The right coarse-focus knob of our microscope is a plastic moulding and needs a hub to fix it to its shaft. There is one per instrument, 400 a year. Distances run outward from the hub's inner face, angles anticlockwise from the shaft's flat, seen from outside.

The shaft is a steel tube, 7.9 mm in diameter, that passes right through. Its flat lies 3.5 mm from the axis, is 4 mm long and is centred at 3.8 mm. A PTFE washer, 16 mm across, runs on the inner face.

The knob has three bosses that land at 7.6 mm, at 17.5 mm radius and 70, 180 and 290°. Their M3 screws reach 7.5 mm further in. Its cavity narrows from 51 mm at the inner face to 50 mm at the bosses.

A 3 x 8 mm pin at 21 mm radius, 125°, must stand 3.8 mm out of the inner face. It meets a limit ring that slips at 2 N m. If the other knob is turned against that ring, the tube passes on the same 2 N m.

A set screw and a limit pin held straight in the plastic knob would load it at two small places. A turned 6061 disc takes those forces instead: up to 1600 N at the shaft's flat (2000 / 1.25) and 95 N at the pin (2000 / 21). The set screw pushes square to the flat, so its lever is not the flat's 3.5 mm but half the width of its 2.5 mm tip. Tightened to 1.3 N m (0.2 x 4 mm x 1600 N), the M4 screw pushes that hard and holds the 2 N m without counting on friction at the flat.

The pin fixes the diameter. Its outer edge is at 22.5 mm radius, and a 48 mm disc leaves 1.5 mm of metal beyond it while staying 1 mm clear of the knob's cavity. The pin is pressed 4.2 mm deep into a 2.97 mm hole.

The thickness of 7.6 mm gives the three M3 screws thread over their whole reach. It also leaves 1.5 mm on each side of the radial hole for the M4 set screw. That hole is threaded only out to 13 mm radius and is 4.5 mm wide beyond, so the screw slides in and is turned only where it grips.

The bore is 7.94 mm, a close slip fit on the tube. The disc is anodised.

The model, in build123d:

```python
"""Knob hub."""

import math
from build123d import *

CLEAR = {2.5: 2.9, 3: 3.4, 4: 4.5, 6: 6.6}  # screw clearance holes
TIGHT = -0.03


def polar(r, angle):
    return r * math.cos(math.radians(angle)), r * math.sin(math.radians(angle))


PIN_D = 3
TUBE_D = 7.94
LINK_END = 77.6
COARSE_AT = 70
FLANGE_T = LINK_END - COARSE_AT
KNOB_HOLES = [polar(17.5, a) for a in (70, 180, 290)]
KNOB_SET = FLANGE_T / 2
KNOB_TAPPED = 13
LIMIT_R, LIMIT_TURN, KNOB_PIN = 21, 86.5, 125  # the right ring carries a pin that the knob's pin meets: the upper focus limit, drawn wide open
PINS_MEET = 2 * math.degrees(math.asin(PIN_D / 2 / LIMIT_R))
LIMIT_PINS = [polar(LIMIT_R, KNOB_PIN - a) for a in (LIMIT_TURN + PINS_MEET, 0)]
KNOB_HUB = ([(47, 0), (48, 0.5), (48, FLANGE_T)], [(TUBE_D, 0), (TUBE_D, FLANGE_T)])


def turned(outside, bore=()):
    """A round piece. A bore that ends on diameter 0 is blind."""
    first, last = outside[0][1], outside[-1][1]
    inside = [*bore, (0, last)] if bore and bore[-1][0] == 0 else bore or [(0, first), (0, last)]
    with BuildPart() as piece:
        with BuildSketch(Plane.XZ):
            Polygon(*[(d / 2, z) for d, z in dict.fromkeys([*outside, *inside[::-1]])], align=None)
        revolve(axis=Axis.Z)
    return piece.part


def sunk_thread(d, length, reach):
    """A hole up from z = 0: a thread, and clearance beyond it."""
    return turned([(d, 0), (d, length), (CLEAR[d], length), (CLEAR[d], reach)])


def radial(angle, r, z):
    """A place that looks outward from the z axis."""
    return facing((*polar(r, angle), z), (*polar(1, angle), 0))


def facing(at, way):
    return Plane(at, z_dir=way).location


with BuildPart() as hub:
    add(turned(*KNOB_HUB))
    for d, places in ((3, KNOB_HOLES), (PIN_D + TIGHT, LIMIT_PINS[1:])):
        with Locations(*places):
            Hole(d / 2)
    with Locations(radial(0, 0, KNOB_SET)):
        add(sunk_thread(4, KNOB_TAPPED, 25), mode=Mode.SUBTRACT)

result = hub.part
```
